The spindle hangs from the middle of a 100 mm rotary table. It steadies the table in the body below and keeps it from lifting.

Heights are from the table's seat on the body.

- Table: 16 mm bore from -9 to +15. The spindle must stay fixed in it for good. A plate's spigot fills the bore down to +10.
- Worm wheel: 14 mm bore, -9 to -20, screwed up against the table.
- Body: 14 mm plain bore, -20.5 to -26, in which the spindle turns slowly by hand.
- Below the body: a 1.5 mm thrust washer, then two M12 x 1 ring nuts, each 3.5 mm thick, that set the lift play.
- An M6 draw bolt must pass through the middle.
- The base's top lies at -37.
- Pull: a 200 N cut acts 111.3 mm from the seat's edge, which is 50 mm from the axis, so 200 x 111.3 / 50 = 445 N.
- Oil and fine swarf. 1,500 a year.

Everything on this part is round about one axis, so it is turned from C45 bar. It steps down from the table to the nuts.

The top is 16.03 mm in diameter and presses into the table's 16 mm bore over 17 mm. It ends at +8, 2 mm short of the plate's spigot. Below it a journal of 13.98 mm passes through the wheel and runs in the body. The step between the two rests on the wheel, which is screwed to the table, so a pull from the nuts cannot draw the spindle out even if the press fit slips.

The journal stops 0.5 mm inside the body's bore. The nut therefore presses the washer towards the body and not against the spindle's own shoulder, and the lift play can be set.

A 10.5 mm neck gives the threading tool its run-out. With the 6.6 mm bore for the draw bolt it is the weakest section: 445 N over 52 mm² is 8.5 MPa. The thread is 8 mm long and takes both nuts.

The draw bolt passes through, but its head has no room until the base gets a hole for it. The body tilts up to let the bolt in from below, and with the table level again the spindle ends at -35.5, only 1.5 mm above the base. An M6 cap screw's head is 6 mm high, so it would strike a solid base 4.5 mm too soon. The spindle cannot end much higher, as its nuts reach down to -34.5. The base's designer is therefore asked for a 16 mm hole right through the base, 51 mm behind the tilt axis, in line with the spindle when the table is level. The head is 10 mm across and swings 1.2 mm to the rear as it leaves the hole, so it still clears the wall by 1.8 mm.

The part in OpenSCAD (millimetres):

```openscad
// Spindle.

$fn = 96;

CLOSE = 0.02;
PRESS = 0.03;
EDGE = 0.5;
FLOOR_Z = -26;
BOSS_H = 9;
SPINDLE_D = 14;
SPINDLE_M = 12;
CENTRE_D = 16;
SPINDLE_TOP = 8;
SPINDLE_BORE = 6.6;
THRUST_T = 1.5;
LOCKNUT_T = 3.5;
SPINDLE_END = FLOOR_Z - THRUST_T - 2 * LOCKNUT_T - 1;
THREAD_TO = FLOOR_Z - THRUST_T;
JOURNAL_FROM = FLOOR_Z + 0.5;

// Each row: diameter, z and, where the corner has one, its chamfer.
SPINDLE = [
    [SPINDLE_BORE, SPINDLE_END],
    [SPINDLE_M, SPINDLE_END, 0.7],
    [SPINDLE_M, THREAD_TO],
    [SPINDLE_M - 1.5, THREAD_TO],
    [SPINDLE_M - 1.5, JOURNAL_FROM],
    [SPINDLE_D - CLOSE, JOURNAL_FROM, 0.3],
    [SPINDLE_D - CLOSE, -BOSS_H],
    [CENTRE_D + PRESS, -BOSS_H],
    [CENTRE_D + PRESS, SPINDLE_TOP, EDGE],
    [SPINDLE_BORE, SPINDLE_TOP]
];

function point(row) = [row[0] / 2, row[1]];

// The point at a distance from one point towards another.
function towards(from, to, distance) = from + (to - from) / norm(to - from) * distance;

// The points of a turned outline, with its chamfers.
function corners(rows) = [
    for (i = [0 : len(rows) - 1])
        let (
            n = len(rows),
            here = point(rows[i]),
            before = point(rows[(i + n - 1) % n]),
            after = point(rows[(i + 1) % n])
        )
        each len(rows[i]) > 2
            ? [towards(here, before, rows[i][2]), towards(here, after, rows[i][2])]
            : [here]
];

module turned(rows) {
    rotate_extrude()
        polygon(corners(rows));
}

turned(SPINDLE);
```
